Under the screw of a hand press sits a small bearing that passes the force to the platen. It should be the part that wears, and owners will change it themselves.

The screw's steel foot has a ball face of 12 mm radius and is 20 mm across. Its lowest point must lie 3 mm above the floor of the platen's socket, which is flat and 34.5 mm across. A steel ring, 27 mm outside, rides on the screw with its underside 11.5 mm above that floor; the bearing must not touch it, even after 1 mm of wear.

Normal force is 7 kN, at worst 20 kN, turning slowly by hand. The platen tilts up to 1.4° about the ball. Plain lithium grease, renewed rarely. 1,000 a year plus spares.

The steel foot is the dearer piece to replace, so the cup is phosphor bronze, which wears first and runs well under grease.

Its seat copies the 12 mm ball, so the platen can tilt without loading an edge. A 10 mm hole through the middle stores grease under the foot. That leaves a bearing area of π/4 x (20² - 10²) = 236 mm²: 30 MPa at 7 kN and 85 MPa at 20 kN.

The cup is 34 mm across, a loose drop-in fit. It is 10 mm high, 1.5 mm short of the ring. A tilt of 1.4° takes 13.5 x sin 1.4° = 0.33 mm of that at the ring's edge, so its wear allowance is 1.17 mm, just over the 1 mm asked. The bore above the ball is 20.4 mm, which leaves the foot room to tilt.

It is turned from bar, then reversed and bored. The middle hole also lets the boring bar in. Outer edges are chamfered 0.5 mm.

CAD program (CadQuery, mm):

```python
"""Thrust cup."""

from math import asin, cos, sin
import cadquery as cq

CHAMFER = 0.5
FOOT_R = 12
CUP_D, CUP_H, CUP_FLOOR, CUP_BORE, GREASE_HOLE = 34, 10, 3, 20.4, 10


def dome(diameter, z=0):
    """The arc of the foot's ball face, from its pole at height z out to that diameter."""
    edge = asin(diameter / 2 / FOOT_R)
    return [(FOOT_R * sin(a), z + FOOT_R * (1 - cos(a))) for a in (0, edge / 2, edge)]


seat = dome(CUP_BORE, CUP_FLOOR)
bore = (
    cq.Workplane("XZ")
    .moveTo(*seat[0])
    .threePointArc(seat[1], seat[2])
    .lineTo(CUP_BORE / 2, CUP_H - CHAMFER)
    .lineTo(CUP_BORE / 2 + CHAMFER, CUP_H)
    .lineTo(0, CUP_H)
    .close()
    .revolve(360, (0, 0), (0, 1))
)

result = (
    cq.Workplane("XY")
    .circle(CUP_D / 2)
    .extrude(CUP_H)
    .edges("%CIRCLE")
    .chamfer(CHAMFER)
    .cut(bore)
    .faces("<Z")
    .workplane()
    .hole(GREASE_HOLE)
)
```
